Two battery packs lie side by side on a drone's 3 mm plywood tray and must not slide fore or aft. One of these parts stands at each end of the pair and must hold both packs, 9.5 kg together, at 9 g: 840 N. Each pack is 80 mm wide, with 4 mm rounded edges, and their middles are 81 mm apart. They rest on 2 mm pads and are lowered in from above, by hand. Two straps round packs and tray then hold them down, so that they can't tip over the stops. At the tighter end a wall stands 21 mm behind the packs. The tray may be drilled. The bay is dry and reaches about 45 °C. Yearly need: 400.

The stop is a low bracket loaded at its face. I print it in PA12, which won't chafe or short a pack and lets me put ribs where the load is.

It is an L, 140 mm long, 18 high and 20 deep, with 2.5 mm walls. Set 0.5 mm from the packs, it just clears the wall behind. The top of its face slopes back, so a pack coming down is guided in.

The packs push at about 10 mm height. Six gussets, each 2 mm thick, carry that to the base: 840 N x 8 mm over 800 mm³ is about 8 MPa.

Glue alone would have to hold the sliding force, so two 8 mm pegs go through the tray. If they took all of it, they would see 840 / 100 = 8.4 MPa in shear. The bond then mainly resists tipping, about 1 MPa at the base's edge; without it the stop would tip and its plain pegs lift out of the tray. Small chamfers help the pegs into their holes.

The model, in CadQuery:

```python
"""Pack stop. Pegged and bonded to the tray, it holds both packs at 9 g. They meet its face at y = 0, whose top leads them in."""

import cadquery as cq

HANDS = (1, -1)  # left, right
PLY = 3
LEAD_IN = 0.4
PACK_STOP = (140, 20, 18)
PACK_STOP_WALL = 2.5
PACK_PEG = (45, 10, 8)

(long, wide, high), wall = PACK_STOP, PACK_STOP_WALL
stop = (
    cq.Workplane("YZ")
    .polyline([(0, 0), (wide, 0), (wide, wall), (wall, wall), (wall, high), (1, high), (0, high - 3)])
    .close()
    .extrude(long / 2, both=True)
)
for x in (-60, -40, -20, 20, 40, 60):
    rib = (
        cq.Workplane("YZ", origin=(x, 0, 0))
        .polyline([(wall, wall), (wide, wall), (wall, high)])
        .close()
        .extrude(1, both=True)
    )
    stop = stop.union(rib)
pegs = (
    cq.Workplane("XY")
    .pushPoints([(h * PACK_PEG[0], PACK_PEG[1]) for h in HANDS])
    .circle(PACK_PEG[2] / 2)
    .extrude(-PLY)
)
stop = stop.union(pegs)
stop = stop.faces("<Z").edges().chamfer(LEAD_IN)

result = stop
```
